Design the arm that carries one motor of a quadcopter. Datum: craft centre, with the arm running out along x; sizes in mm.

Four arms meet at the centre at right angles. Their roots are clamped between two flat plates that end 19 from the centre, with M2 screws at x 7.0 and 15.5. The motor stands on top at x 71, on four M2 screws on a 9 circle, at 45 degrees to the arm. A retaining clip, 3 across, sits in the open middle of its foot and should stay reachable from below. The motor's bell is 14 across. A lamp board 4.8 wide lies on the arm from x 25.5 to 51.5.

Thrust is 1.6 N upward at the motor. Motor and propeller weigh about 8 g. Arms break in crashes and are sold as spares. The craft must stay cheap, so use sheet that the maker stocks; that excludes carbon. Product volume needs 40,000 arms a year.

Bending at the clamp governs. I rout the arm from 2.5 mm phenolic laminate, which the maker stocks, and make it 5.5 mm wide, just over the lamp board. With about 8 GPa the motor rises 1.6 x 52³ / (3 x 8000 x 7.2) = 1.3 mm at full thrust. A 2 mm sheet would give twice that. The price of the soft sheet is a low natural frequency, near 60 Hz.

The root widens to 7 mm for its screws. At the outer hole 4.9 mm of width is left, and the stress is 17 MPa at most. Root holes are 2.1 mm and the root's end is a 90 degree point, so the four arms butt and hold each other square.

The motor pad is 13.6 mm wide, with 2.2 mm screw holes and a 4.5 mm hole under the clip. Two horns end about 80 mm out, past the bell at 78 mm, so once the propeller has given way, a wall meets the arm before the bell if the craft is level. The bell's top is 12.5 mm over the arm, so it still strikes first when the craft leans into the wall by more than about 12 degrees along the arm, or 18 degrees nose first.

The part in OpenSCAD (millimetres):

```openscad
// Arm.

$fn = 96;

M2_CLEAR = 2.2;
ARM_T = 2.5;
MOTOR_R = 142 / 2;
ARM_W = 5.5;
ROOT_W = 7.0;
PAD_W = 13.6;
ARM_SCREWS = [7.0, 15.5];  // along the arm
// the mitred roots butt and the screws fit closely, so a motor strays 0.7 at most
ROOT_GAP = 0.03;
ARM_HOLE_D = 2.1;
// 1104 motor foot, 4 x M2
FOOT_PCD = 9.0;
CLIP_RELIEF_D = 4.5;
ARM_HALF = [
    [ROOT_GAP, 0, 0.5],
    [ROOT_GAP + ROOT_W / 2, ROOT_W / 2, 1],
    [17, ROOT_W / 2, 5],
    [20, ARM_W / 2, 5],
    [62.8, ARM_W / 2, 2],
    [66.8, PAD_W / 2, 2],
    [81.8, PAD_W / 2, 1.3],
    [76.6, 0, 2]
];

function xy(c) = [c[0], c[1]];
function unit(v) = v / norm(v);

// Points of the arc of radius r that rounds corner p between its neighbours a and b.
function corner_arc(a, p, b, r) =
    let (
        u = unit(a - p),
        v = unit(b - p),
        half = acos(u * v) / 2,
        centre = p + unit(u + v) * r / sin(half),
        start = p + u * r / tan(half) - centre,
        from = atan2(start[1], start[0]),
        sweep = sign(cross(v, u)) * (180 - 2 * half),
        steps = max(2, ceil($fn * abs(sweep) / 360))
    )
    [for (i = [0:steps]) centre + r * [cos(from + sweep * i / steps), sin(from + sweep * i / steps)]];

// A face inside corners [x, y, radius].
module rounded(corners) {
    n = len(corners);
    polygon([
        for (i = [0:n - 1])
            each corner_arc(xy(corners[(i + n - 1) % n]), xy(corners[i]),
                            xy(corners[(i + 1) % n]), corners[i][2])
    ]);
}

module arm() {
    linear_extrude(ARM_T)
        difference() {
            rounded(concat(ARM_HALF, [
                for (i = [len(ARM_HALF) - 1:-1:0])
                    if (ARM_HALF[i][1] != 0)
                        [ARM_HALF[i][0], -ARM_HALF[i][1], ARM_HALF[i][2]]
            ]));
            for (r = ARM_SCREWS)
                translate([r, 0]) circle(d = ARM_HOLE_D);
            translate([MOTOR_R, 0]) {
                circle(d = CLIP_RELIEF_D);
                for (a = [45:90:315])
                    rotate(a) translate([FOOT_PCD / 2, 0]) circle(d = M2_CLEAR);
            }
        }
}

arm();
```
